Design the plate that closes the top of a drone's centre frame and ties its four booms together. Datum is the centre, in mm; the booms lie on the 45° diagonals.

Each boom's clamps offer M4 threads 25 either side of its axis, at radii 105 and 150. Clamp screws with 5.5 heads stand 16 either side at the same radii and must stay reachable. Full thrust pushes each boom inward with 1.7 kN in the plate's plane.

Below lies a circuit board, 144 across, whose eight motor plugs must be reachable within 68 of both centre lines. On top sit a fuse holder (M4 at (89, ±24)), an antenna mast (M4 at (0, -92)) and an aerial (6.35 thread at (0, 112)). Two 8 mm leads rise at (130, ±12.5).

The cover is an octagon 321 across inside. As it is lowered, its lugs pass at x beyond ±144. Dry, 60 a year.

The booms push inward along both diagonals, so a closed frame round a window can carry them as compression in its four sides, about 1.2 kN each (1.7 / √2). I laser-cut it from 1.5 mm 6061-T6, then brush the edges and anodise.

The window is 140 mm square and leaves the motor plugs open. The outline is 312 mm long but only 276 mm wide, so the cover's lugs pass with 6 mm to spare. A notch 50 mm wide steps the edge back to x = 120 round the two rising leads.

The narrowest side is there, 50 mm wide. Less a 4.5 mm hole it sees 1200 / (45.5 x 1.5) = 18 MPa. Strength is ample, but thin sheet in compression can buckle, so this frame needs a load test at full thrust.

Sixteen 6.5 mm holes clear the clamp screws' heads, so the clamps can be retightened with the plate in place.

CAD program (CadQuery, mm):

```python
"""Top plate."""

import math
import cadquery as cq


def sin(degrees):
    return math.sin(math.radians(degrees))


def cos(degrees):
    return math.cos(math.radians(degrees))


def tan(degrees):
    return math.tan(math.radians(degrees))


def turned(x, y, degrees):
    return x * cos(degrees) - y * sin(degrees), x * sin(degrees) + y * cos(degrees)


SIDES = (1, -1)
M4_CLEAR = 4.5
BOOM_ANGLES = (45, 135, 225, 315)
BOOM_CLAMPS = (105, 150)  # from the centre
CLAMP_BOLTS = 32
FOOT_SCREWS = 50
HEAD_CLEAR = 6.5
TOP_T = 1.5
TOP_ACROSS = 312
TOP_W = 276
TOP_WINDOW, WINDOW_R = 140, 10  # lays the board's eight motor plugs open
ANTENNA_AT = (0, -92)
AERIAL_HOLE = 6.5
AERIAL_ABOVE = (0, 112)
FUSE_X = 89
FUSE_SCREWS = 48
FUSE_NOTCH = (120, 50)  # where the top plate's edge steps back round the fuse's leads, and how wide


def upright_edges(x, width):
    """The notch's upright edges at x."""
    return cq.selectors.BoxSelector((x - 1, -width / 2 - 1, -1), (x + 1, width / 2 + 1, TOP_T + 1))


CLAMP_HOLES, FOOT_HOLES = ([turned(r, s * span / 2, a) for a in BOOM_ANGLES for r in BOOM_CLAMPS for s in SIDES] for span in (CLAMP_BOLTS, FOOT_SCREWS))
FUSE_HOLES = [(FUSE_X, s * FUSE_SCREWS / 2) for s in SIDES]

cut = TOP_ACROSS * (1 - tan(22.5)) / 2 - (TOP_ACROSS - TOP_W) / 2  # narrower, so that the canopy's lugs pass
floor, width = FUSE_NOTCH
notch = cq.Workplane("XY").box(TOP_W, width, TOP_T, centered=(False, True, False)).translate((floor, 0, 0))
window = (
    cq.Workplane("XY")
    .box(TOP_WINDOW, TOP_WINDOW, TOP_T, centered=(True, True, False))
    .edges("|Z").fillet(WINDOW_R)
)

plate = (
    cq.Workplane("XY")
    .box(TOP_W, TOP_ACROSS, TOP_T, centered=(True, True, False))
    .edges("|Z").chamfer(cut)
    .edges("|Z").fillet(WINDOW_R)
    .cut(notch)
)
plate = plate.edges("|Z").edges(upright_edges(floor, width)).fillet(6)
plate = plate.edges("|Z").edges(upright_edges(TOP_W / 2, width)).fillet(4)
plate = (
    plate.cut(window)
    .faces(">Z").workplane(origin=(0, 0, 0))
    .pushPoints(FOOT_HOLES + FUSE_HOLES + [ANTENNA_AT]).hole(M4_CLEAR)
    .pushPoints(CLAMP_HOLES).hole(HEAD_CLEAR)
    .pushPoints([AERIAL_ABOVE]).hole(AERIAL_HOLE)
)

result = plate
```
